- Job: the flexible gear of a 100:1 strain-wave reducer, carrying torque from the mesh to the output flange. Depths run from its open front end.
- Mesh: fixed ring of 202 teeth, module 0.22, tip circle 44.37, root circle 45.05, at depths 0 to 5.5. The flexible gear has two teeth fewer.
- Inside the mouth: a thin ball bearing, 43 x 4.5 wide, bent oval by 0.2 mm each way at depth 2.25.
- Around it: a bearing ring of 49 bore, to depth 11.8.
- Output ring: seat at depth 17.3, 74 register 2 mm deep, ahead of it a 72 x 1 O-ring that seals on this part's face at depth 15.3, eight M4 bolts on 82.4 from 0°, two M4 retaining screws at 67.5° and 247.5°. Its 90 h7 outside must stay free for the host.
- Rear: host spigot 71 with a 71 x 1 O-ring; at most 22 mm deep overall.
- Torque 28 N m rated, 57 at each start, 95 momentary; 7,000 bends a minute.
- 6,000 a year.

The mouth must bend billions of times while the rim stays rigid, which gives a hat: toothed mouth, thin barrel, diaphragm and stiff brim.

The steel is 42CrMo4 at 42 HRC. The forged hat is turned and toothed while its wall is still 0.7 to 0.9 mm thick, then hardened, shot peened and ground thin. The brim blocks a through broach, so the teeth are gear-shaped from the open end and taper off in a 1.5 mm run-out. The cutter runs out over the barrel behind them, which is turned below their 43.79 mm root circle first.

The barrel is 0.3 mm thick, with 0.4 mm under the teeth. The diaphragm thins from 0.3 to 0.2 mm between 46.5 and 52 mm diameter, which keeps bending away from the bend. Shear there is 95,000 / (2π x 26² x 0.2) = 112 MPa.

Full-radius tooth roots of 0.165 mm and the peening are for the 57 N m starts, where the estimated margin is only 1.1 and needs a test.

The brim is 89.8 mm across, below the host's pilot.

The part in CadQuery (millimetres):

```python
"""Flexspline. A hat: toothed mouth, thin barrel, a diaphragm that lets the barrel rock, and a stiff brim.

The open front end is at z = 0, and depths run toward -z.
"""

from math import cos, radians, sin
import cadquery as cq

EDGE, SMALL_EDGE = 0.3, 0.15
PILOT_PLAY, PRESS = 0.006, 0.01  # on the diameter
FLEX_TEETH = 200
TOOTH_WIDTH, ROOT_R, FLANK_ANGLE, WORK_R, WORK_ARC, TIP_ARC = 5.5, 0.165, 8, 0.3, 28, 47
FLEX_ROOT_D, FLEX_TIP_D, FLEX_FLANK, FLEX_TIP_R = 43.79, 44.47, 0.025, 0.16
OUTER_D = 90
OUTER_W = 17
BOLT_CIRCLE, BOLT_HOLE, BOLTS = 82.4, 4.5, 8  # ISO 273 medium clearance for M4
REGISTER_D, REGISTER_L = 74, 2  # centres the flexspline
GLAND_DEPTH = 0.75
GLAND_W = 1.3
KEEPERS = 2
KEEPER_ANGLE = 67.5
FLANGE_T = 2.5
FLANGE_D = OUTER_D - 0.2  # stays below the outer ring's pilot
BARREL_T, BEND_R, TOOTH_RUN_OUT = 0.3, 1.2, 1.5
DIAPHRAGM_T, THICK_D, THIN_D = 0.2, 46.5, 52  # as thick as the barrel at the bend, then thinner, which takes the bending off its root
RIM_BORE = 71  # H7, for the host's spigot
SPIGOT_D = REGISTER_D - PILOT_PLAY
REAR_GLAND_D = RIM_BORE + 2 * GLAND_W  # for the host's O-ring 71 x 1, round the host's spigot
BEARING_D = 43
FLEX_BORE = BEARING_D - PRESS
BARREL_D = FLEX_BORE + 2 * BARREL_T
LIP_T = 0.4
CAM_Z = 0.7
MOUTH_Z = CAM_Z - LIP_T  # how far the open end stands ahead of the output ring's front face
MAJOR_ANGLE = 90
FLEX_SEAT = -OUTER_W - MOUTH_Z
FLEX_BACK, DIAPHRAGM_FRONT = FLEX_SEAT - FLANGE_T, FLEX_SEAT + REGISTER_L
DIAPHRAGM_BACK, REAR_GLAND_Z = DIAPHRAGM_FRONT - DIAPHRAGM_T, FLEX_BACK + GLAND_DEPTH
BEND_Z = DIAPHRAGM_BACK + BARREL_T


def polar(r, angle):
    return r * cos(radians(angle)), r * sin(radians(angle))


def spread(count, start=0):
    return [start + 360 * k / count for k in range(count)]


def on_circle(d, angles):
    return [polar(d / 2, a) for a in angles]


BOLT_PLACES = on_circle(BOLT_CIRCLE, spread(BOLTS))
KEEPER_PLACES = on_circle(BOLT_CIRCLE, spread(KEEPERS, KEEPER_ANGLE))
FLEX_GAP_ANGLE = MAJOR_ANGLE + 180 / FLEX_TEETH


def rims(piece, *places):
    """The round edges of the given diameters and heights."""
    return piece.edges("%CIRCLE").filter(
        lambda e: any(abs(2 * e.radius() - d) < 1e-4 and abs(e.Center().z - z) < 1e-4 for d, z in places)
    )


def bend(start, heading, r, arc):
    """The middle and the end of an arc that leaves start along heading and turns left."""
    x, y = start
    h = radians(heading)
    return [
        (x + r * (sin(h + a) - sin(h)), y + r * (cos(h) - cos(h + a)))
        for a in (radians(arc / 2), radians(arc))
    ]


def tooth_gap(flank, tip_r):
    """One gap, from its root at the origin along x to just past the tips."""
    x, y = polar(ROOT_R, 90 + FLANK_ANGLE)
    root = (ROOT_R + x, y)
    dx, dy = polar(flank, FLANK_ANGLE)
    straight = (root[0] + dx, root[1] + dy)
    work_mid, work = bend(straight, FLANK_ANGLE, WORK_R, WORK_ARC)
    tip_mid, tip = bend(work, FLANK_ANGLE + WORK_ARC, tip_r, TIP_ARC)

    def low(point):
        return point[0], -point[1]

    return (
        cq.Workplane("XY")
        .moveTo(*low(root))
        .threePointArc((0, 0), root)
        .lineTo(*straight)
        .threePointArc(work_mid, work)
        .threePointArc(tip_mid, tip)
        .lineTo(*low(tip))
        .threePointArc(low(tip_mid), low(work))
        .threePointArc(low(work_mid), low(straight))
        .close()
    )


profile = [
    (FLEX_BORE / 2, 0),
    (FLEX_TIP_D / 2, 0),
    (FLEX_TIP_D / 2, -TOOTH_WIDTH),
    (BARREL_D / 2, -TOOTH_WIDTH - TOOTH_RUN_OUT),
    (BARREL_D / 2, BEND_Z),
    (THICK_D / 2, BEND_Z),
    (THIN_D / 2, DIAPHRAGM_FRONT),
    (SPIGOT_D / 2, DIAPHRAGM_FRONT),
    (SPIGOT_D / 2, FLEX_SEAT),
    (FLANGE_D / 2, FLEX_SEAT),
    (FLANGE_D / 2, FLEX_BACK),
    (REAR_GLAND_D / 2, FLEX_BACK),
    (REAR_GLAND_D / 2, REAR_GLAND_Z),
    (RIM_BORE / 2, REAR_GLAND_Z),
    (RIM_BORE / 2, DIAPHRAGM_BACK),
    (FLEX_BORE / 2, DIAPHRAGM_BACK),
]
flex = cq.Workplane("XZ").polyline(profile).close().revolve(360, (0, 0), (0, 1))
flex = rims(flex, (REAR_GLAND_D, REAR_GLAND_Z)).fillet(EDGE)
flex = rims(flex, (BARREL_D, BEND_Z), (RIM_BORE, DIAPHRAGM_BACK)).fillet(BEND_R)
flex = rims(flex, (FLEX_BORE, DIAPHRAGM_BACK)).fillet(BEND_R + BARREL_T)
flex = rims(
    flex, (FLANGE_D, FLEX_SEAT), (FLANGE_D, FLEX_BACK), (SPIGOT_D, DIAPHRAGM_FRONT), (RIM_BORE, REAR_GLAND_Z)
).chamfer(EDGE)
flex = rims(flex, (FLEX_TIP_D, 0), (FLEX_BORE, 0)).chamfer(SMALL_EDGE)

holes = cq.Workplane("XY").pushPoints(BOLT_PLACES + KEEPER_PLACES).circle(BOLT_HOLE / 2).extrude(FLEX_BACK - 1)
flex = flex.cut(holes)

gap = tooth_gap(FLEX_FLANK, FLEX_TIP_R).extrude(-TOOTH_WIDTH - TOOTH_RUN_OUT).val()
gaps = (
    cq.Workplane("XY")
    .polarArray(FLEX_ROOT_D / 2, FLEX_GAP_ANGLE, 360, FLEX_TEETH)
    .eachpoint(lambda loc: gap.moved(loc))
)
result = flex.cut(gaps)
```
